- Backs the camera window of an inspection head, so that water pressure can't push it in.
- Datum: the floor of the recess behind the aluminium bezel, z = 0, positive towards the water. A circuit board lies flat on this floor.
- Bezel: 52.3 mm bore from z = 0 to 12, then a lip that holds the window's front.
- Window: sapphire, 50 x 3 mm, from z = 9 to 12, with a 1.5 mm O-ring squeezed round its rim. Its thickness scatters by about 0.1 mm, and it must not be clamped.
- The camera's lens barrel, 36 mm in diameter, reaches z = 8 inside the ring.
- Pressure: 5 m of water, about 105 N on window and O-ring.
- 200 a year.

A plain tube does this, turned from aluminium like the bezel, so the two expand alike.

It is 8.8 mm long and ends 0.2 mm short of the window. That takes up the scatter in the glass, so the sapphire isn't clamped between two metal faces. The rear face is flush with the recess, so the board lies flat.

The outside is 52.2 mm, which leaves 0.05 mm all round for adhesive. Under 105 N the bond's 1440 mm2 see less than 0.1 MPa. The glue only holds the ring. The O-ring does the sealing, and the ring's end keeps it from creeping back.

The 46 mm bore clears the lens barrel by 5 mm all round and still backs the window's outer 2 mm.

The part in FreeCAD (millimetres):

```python
"""Window ring. The brief's datum, the floor of the recess, lies at z = 25 here."""

import FreeCAD as App
import Part
from FreeCAD import Vector

GROOVE = {1: (1.4, 0.75), 1.5: (2, 1.15), 2: (2.6, 1.55)}  # O-ring cord: groove width, depth
GLASS_T = 3
FACE_BOARD_X = 25  # the floor of the recess in the bezel's back
GLASS_ROOM = 0.2  # between each glass and its sleeve, for the scatter of its thickness
WINDOW_D = 50
WINDOW_X = 37


def gland_bore(glass, cord):
    """The bore that squeezes an O-ring on the rim of a glass."""
    return glass + 2 * GROOVE[cord][1]


def backing_sleeve(glass, cord, bore, end):
    """Backs a glass of the face and its O-ring against the water."""
    base = Vector(0, 0, FACE_BOARD_X)
    length = end - GLASS_ROOM - FACE_BOARD_X
    sleeve = Part.makeCylinder((gland_bore(glass, cord) - 0.1) / 2, length, base)
    return sleeve.cut(Part.makeCylinder(bore / 2, length, base))


def make_window_ring():
    return backing_sleeve(WINDOW_D, 1.5, WINDOW_D - 4, WINDOW_X - GLASS_T)


result = make_window_ring()
Part.show(result)
```
